In a gas chromatograph's inlet, a steel stem runs from a heated aluminium block down through insulation to the oven, and this part must keep its lower end hot. All depths are from the shoulder at the stem's top. The stem is 12.05 mm in diameter and 80 mm long, with an 8.5 mm bore; the block surrounds it down to 40 mm with an 18 mm bore. A glass tube inside ends at 72 mm. The oven's wall begins at 76.7 mm, has a 15 mm hole, and rises by about 1 mm when hot. The block works at up to 400 °C. The inlet drops into the block from above with this part already on it. 800 a year.

Heat has to travel 32 mm from the block's underside to the glass tube's foot. The steel stem conducts poorly, so I put a thick aluminium sleeve round it. Its section is 137 mm² at 167 W/m K, against 57 mm² at about 16 for the stem: some 25 times the conductance.

It is turned from 6061 bar in one chucking and its bore reamed to 12.10 mm, to slip onto the stem. A press fit of 0.05 mm doesn't hold here. Aluminium grows more than steel, by about 0.03 mm on this diameter at 400 °C, so only 0.02 mm of such a fit is left. That needs some 60 MPa in the sleeve, and 6061 yields near 10 MPa at that heat: the grip creeps away, and the sleeve can slide down onto the oven wall.

Nor can a press fit be made cold. It bears on 2750 mm² with some 70 MPa, which at a friction of 0.1 takes 19 kN, or 340 MPa in the stem's 57 mm²; its steel yields near 240 MPa. So a snap ring of 1 mm stainless wire holds the sleeve from beneath. I ask the stem's designer for the ring's groove, 1.1 mm wide and 0.5 mm deep, starting 73.5 mm down the stem. That leaves the 73 mm sleeve 0.5 mm of room, as it grows 0.2 mm more than the stem when hot. The gap round the stem, 0.04 mm a side when hot, hardly hinders the heat. A long test at 400 °C must still prove this hold.

The outside is 17.9 mm, which slides into the block with 0.1 mm of play. At 73 mm long it covers the glass tube's foot and, resting on its ring, stays 3.1 mm above the cold oven wall, 2.1 mm when that has grown and about 1.6 mm when the stem, too, is hot and 0.5 mm longer. The ring reaches some 1 mm lower, but at 13 mm across it would pass the wall's hole. A small chamfer leads it into the block.

The model, in CadQuery:

```python
"""Stem sleeve. Slipped onto the inlet's stem, it carries the block's heat down through the insulation"""

import cadquery as cq

BORE_D = 12.1  # slips onto the 12.05 stem
NECK_D = 18
NECK_PLAY = 0.1
SLEEVE_LONG = 73  # a snap ring, 73.5 down the stem, holds it from beneath

outside = NECK_D - NECK_PLAY

result = (
    cq.Workplane("XY")
    .circle(outside / 2)
    .circle(BORE_D / 2)
    .extrude(-SLEEVE_LONG)
    .faces("<Z")
    .edges(cq.selectors.RadiusNthSelector(-1))
    .chamfer(0.5)
)
```
